To make an animatronic head look left and right, a push rod swings it ±20° about an upright spindle. This lever takes the rod's push to the head. The spindle is 35 mm in diameter and rises through the flat top of a 50 mm wide beam, which turns with it; the rod's M12 pin stands 145 mm from the spindle's axis, within 2° of square to the beam. Above the beam 35 mm is free near the spindle, but 58.5 mm from its axis, on the pin's side, the end of a bearing bolt hangs down to 16 mm above the beam, and the lever swings under it. The rod's design load is 1.4 kN, at which a slip clutch gives way at mid-stroke; it acts 16 mm above the lever's top face. One lever goes into each figure, 40 a year.

Lying flat on the beam, a plate can be welded both to the spindle and to the beam, so the push does not rely on one ring of weld. It is laser-cut from 12 mm S235, which leaves 23 mm free above it near the spindle, but only 4 mm under the end of the bearing bolt, so the plate can't be made much thicker.

The outline is two round ends joined by tangents: 29.5 mm radius at the spindle, which leaves about 12 mm round the hole, and 18 mm at the pin. The hole is 35.4 mm, so the plate drops over the spindle before welding.

At the beam's edge the lever is 55 mm wide and carries 1.4 kN × 120 mm = 168 N·m, or 28 MPa. The thickness also gives the M12 pin a full 12 mm of thread, drilled and tapped in a jig at 145 mm.

CAD program (CadQuery, mm):

```python
"""Head lever."""

import math
import cadquery as cq

WELD_GAP = 0.2  # round a shaft that is welded into a plate
LEVER_T = 12
COLLARS = {204: 25, 205: 30, 206: 35, 208: 45}  # a shaft between its shoulders
LEVER = 145
PIN_THREAD = 12


def link_outline(hub, tip, length):
    """Two round ends joined by tangents, the tip at x = length."""
    lean = math.asin((hub - tip) / length)
    s, c = math.sin(lean), math.cos(lean)
    return (
        cq.Workplane("XY")
        .moveTo(hub * s, hub * c)
        .threePointArc((-hub, 0), (hub * s, -hub * c))
        .lineTo(length + tip * s, -tip * c)
        .threePointArc((length + tip, 0), (length + tip * s, tip * c))
        .close()
    )


bore = COLLARS[206]

arm = (
    link_outline(bore / 2 + 12, 18, LEVER)
    .extrude(LEVER_T)
    .faces(">Z")
    .workplane(origin=(0, 0, 0))
    .hole(bore + 2 * WELD_GAP)
    .pushPoints([(LEVER, 0)])
    .hole(PIN_THREAD)
)

result = arm
```
